- Bottom and lower front of a benchtop shaking incubator's case; 800 a year.
- Datum: bench z = 0, chamber mouth y = 0, middle x = 0; mm.
- Four 13 high feet, M5 studs, at x ±324, y 10 and 466. They carry 70 kg, with 40 N of shaking force.
- Permanently joined to side panels whose inner faces are at x ±336.3, and to two 40 × 20 × 660 box sections lying across at y 100 and 406.
- Drive bed: M6 screws from below at (±125, 141) and (±60, 366).
- Control housing, on a face leaning back 12° from y −28, z 13: screws at x ±105 and ±320, 47 up the slope. Its plugs need 140 × 46 round x 228.
- Those screws and plugs are reached from below. A 606 × 96 cover, M4 at x 0 and ±280, y −10 and 70, closes the way in.
- Rear panel, inner face y 484.8: M4 at x 0 and ±290, z 26.
- The chamber floor's front edge ends at y 0, z 108.5. Spills and ethanol occur.

The base ties feet, drive and control panel together, so I fold it from one sheet of 1.2 mm DC01 steel. It is laser-cut and bent, spot-welded into the case and then powder-coated against spills. At 800 a year this needs no press tool.

One chain of bends makes a shelf at z 108 under the chamber's front edge, the 12° front, the floor and a rear rim. The side and rear rims rise 22 mm: enough for a spot-welding lap at the sides and for the rear panel's nuts. All bends have a 1.2 mm inside radius.

The two box sections stiffen the floor in front of the drive and behind it, across the 648 mm between the feet, so the sheet can stay thin. A 590 × 64 opening under the front gives access to the control panel's screws and plugs. It leaves a margin for the cover's six clinch nuts. Feet and rear panel also get clinch nuts, since 1.2 mm is too thin to tap. The drive's screws have 6.6 mm clearance holes.

The model, in FreeCAD:

```python
"""Base."""

import FreeCAD as App
import Part
from FreeCAD import Vector
from math import radians, sin, tan

HALF, DEPTH = 337.5, 486
T = 1.2
IN, BACK_IN = HALF - T, DEPTH - T
FLAT = IN - T  # the inner face of the flanges of a panel that lies between the sides; their bends begin T further in
FOOT_H = 13
SILL = 108
HATCH = (590, 64)
HATCH_Y = 30
HATCH_LAP = 16
BASE_RIM = 35
RIM_END = 466
CLINCH_M4 = 5.4
CLINCH_M5 = 6.4
SLOPE = 12
CHIN = -28  # foot of the lower slope
PANEL_Y = 47
BOARD_X = 228
BOARD_T = 1.6
BOARD_TOP = 10
BOSS_X, PLUG_WINDOW = (-320, -105, 105, 320), (140, 46)
ORBIT_Y = 241


def at(x, y, z, tilt=0):
    """Placement at a point, turned about the x axis."""
    return App.Placement(Vector(x, y, z), App.Rotation(Vector(1, 0, 0), tilt))


DOWN = at(0, 0, 0, 180)
BACK = at(0, 0, 0, -90)
LEAN = tan(radians(SLOPE))
BASE_TOP = FOOT_H + T
LOWER = at(0, CHIN, FOOT_H, 90 - SLOPE)
DRIVE = at(0, ORBIT_Y, BASE_TOP)
FEET = [at(x, y, FOOT_H) * DOWN for x in (-324, 324) for y in (10, 466)]
REAR_SCREWS = [at(x, DEPTH, FOOT_H + 13) * BACK for x in (-290, 0, 290)]
HATCH_HOLES = [(x, s * (HATCH[1] + HATCH_LAP) / 2) for x in (-280, 0, 280) for s in (-1, 1)]
HATCH_SCREWS = [at(x, HATCH_Y + y, FOOT_H - T) * DOWN for x, y in HATCH_HOLES]
FASCIA_SCREWS = [at(x, PANEL_Y, -T) * DOWN for x in BOSS_X]
BOARD_SEAT = at(BOARD_X, PANEL_Y, BOARD_TOP - BOARD_T)
BED_SCREWS = [at(s * x, y, -T) * DOWN for x, y in ((125, -100), (60, 125)) for s in (-1, 1)]  # beside the two box sections


def within(frame, places):
    return [frame * place for place in places]


def outline(points, radii):
    """Closed wire through the points, rounded where the radius is not 0; the first point is sharp."""
    edges, last = [], points[0]
    for before, p, after, r in zip(points, points[1:] + points[:1], points[2:] + points[:2], radii[1:] + radii[:1]):
        if r:
            u, v = (before - p).normalize(), (after - p).normalize()
            half = u.getAngle(v) / 2
            start, end = p + u * (r / tan(half)), p + v * (r / tan(half))
            middle = p + (u + v).normalize() * (r / sin(half) - r)
            edges.append(Part.LineSegment(last, start).toShape())
            edges.append(Part.Arc(start, middle, end).toShape())
            last = end
        else:
            edges.append(Part.LineSegment(last, p).toShape())
            last = p
    return Part.Wire(edges)


def folded(along, span, t, *corners):
    """Sheet t thick, lying to the left of a line through the corners, bent to the left at each of them."""
    up = Vector(0, 0, 1)
    normal = along.cross(up)
    across = Vector(abs(normal.x), abs(normal.y), 0)
    line = [across * span[0] + along * x + up * z for x, z in corners]
    lefts = [normal.cross(b - a).normalize() for a, b in zip(line, line[1:])]
    inner = [p + (a + b) * (t / (1 + a.dot(b))) for p, a, b in zip(line, lefts[:1] + lefts, lefts + lefts[-1:])]
    bends = len(line) - 2
    radii = [0] + [2 * t] * bends + [0, 0] + [t] * bends + [0]
    section = Part.Face(outline(line + inner[::-1], radii))
    return section.extrude(across * (span[1] - span[0]))


def pierce(places, d, depth=5):
    hole = Part.makeCylinder(d / 2, depth, Vector(0, 0, 0), Vector(0, 0, -1))
    return [hole.transformed(place.toMatrix()) for place in places]


def opening(place, size, r, depth=4):
    block = Part.makeBox(size[0], size[1], 2 * depth, Vector(-size[0] / 2, -size[1] / 2, -depth))
    block = block.makeFillet(r, [e for e in block.Edges if e.BoundBox.ZLength > depth])
    return block.transformed(place.toMatrix())


base = folded(Vector(0, 1, 0), (-FLAT + T, FLAT - T), T, (15, SILL), (CHIN + (SILL - FOOT_H) * LEAN, SILL), (CHIN, FOOT_H), (BACK_IN, FOOT_H), (BACK_IN, BASE_RIM))
tray = folded(Vector(1, 0, 0), (-20, RIM_END), T, (-IN, BASE_RIM), (-IN, FOOT_H), (IN, FOOT_H), (IN, BASE_RIM))
base = base.fuse(tray).removeSplitter()

cuts = [opening(LOWER * BOARD_SEAT, PLUG_WINDOW, 6, 12)]
cuts += pierce(within(LOWER, FASCIA_SCREWS), 4.5)
cuts += pierce(within(DRIVE, BED_SCREWS), 6.6)
cuts += pierce(FEET, CLINCH_M5)
cuts.append(opening(at(0, HATCH_Y, FOOT_H), HATCH, 10))
cuts += pierce(REAR_SCREWS + HATCH_SCREWS, CLINCH_M4)

result = base.cut(cuts)
Part.show(result)
```
